Design the pin that hinges the arms of a hand gear puller. From the head's underside it passes a 2.28 mm link, a 9 mm boss and a second 2.28 mm link, all with 5.3 mm holes. An ISO 7719 M5 lock nut, 4.7 mm high, then clamps the stack.

The boss pulls one way and the links the other, with 4.0 kN in all. It must not bend, or the joint will bind. While it is being slid in, a neighbouring part lies 4.7 mm from its axis. It is tightened with hand spanners and must resist rust in a damp store. Six go in each tool, 300,000 a year.

Bending decides the steel. Over the 13.56 mm stack the moment is 4.0 kN x 13.56 mm / 8 = 6.8 N m, or 550 MPa on a 5 mm shank. Boron steel 23MnB4 hardened to class 10.9 yields at 940 MPa.

The shank is plain for 12.6 mm, past both shear planes at 2.28 and 11.28 mm. The thread starts inside the second link, so the nut can still clamp. A length of 20 mm leaves 1.7 mm showing beyond the nut.

The hexagon is 8 mm across flats with its corners rounded to 9 mm, so it slides past the neighbour with 0.2 mm to spare. Cold heading, trimming and thread rolling suit the quantity. Zinc plating resists rust, and baking afterwards guards the hard steel against hydrogen cracking.

CAD program (OpenSCAD, mm):

```openscad
// Pivot bolt.

$fn = 96;

BOLT_D = 5;
BOLT_LENGTH = 20;
BOLT_TIP = 0.6;
BOLT_AF = 8;
BOLT_HEAD_D = 9;
BOLT_HEAD = 3.5;
BOLT_EDGE = 0.6;
BOLT_FILLET = 0.2;
DISH_D = 6.5;
DISH_DEPTH = 0.4;

eps = 0.01;

// Points of an arc about c, from angle a0 to a1, both ends included
function arc(c, r, a0, a1, steps = $fn / 4) =
    [for (i = [0 : steps])
        let (a = a0 + (a1 - a0) * i / steps)
        c + r * [cos(a), sin(a)]];

module bolt() {
    rotate_extrude()
        polygon(concat(
            [
                [0, -BOLT_LENGTH],
                [BOLT_D / 2 - BOLT_TIP, -BOLT_LENGTH],
                [BOLT_D / 2, BOLT_TIP - BOLT_LENGTH]
            ],
            arc([BOLT_D / 2 + BOLT_FILLET, -BOLT_FILLET], BOLT_FILLET, 180, 90),
            [[BOLT_HEAD_D / 2, 0]],
            arc([BOLT_HEAD_D / 2 - BOLT_EDGE, BOLT_HEAD - BOLT_EDGE], BOLT_EDGE, 0, 90),
            [
                [DISH_D / 2, BOLT_HEAD],
                [DISH_D / 2 - DISH_DEPTH, BOLT_HEAD - DISH_DEPTH],
                [0, BOLT_HEAD - DISH_DEPTH]
            ]
        ));
}

module hexagon() {
    cylinder(h = 2 * (BOLT_LENGTH + eps), d = BOLT_AF / cos(30), center = true, $fn = 6);
}

intersection() {
    bolt();
    hexagon();
}
```
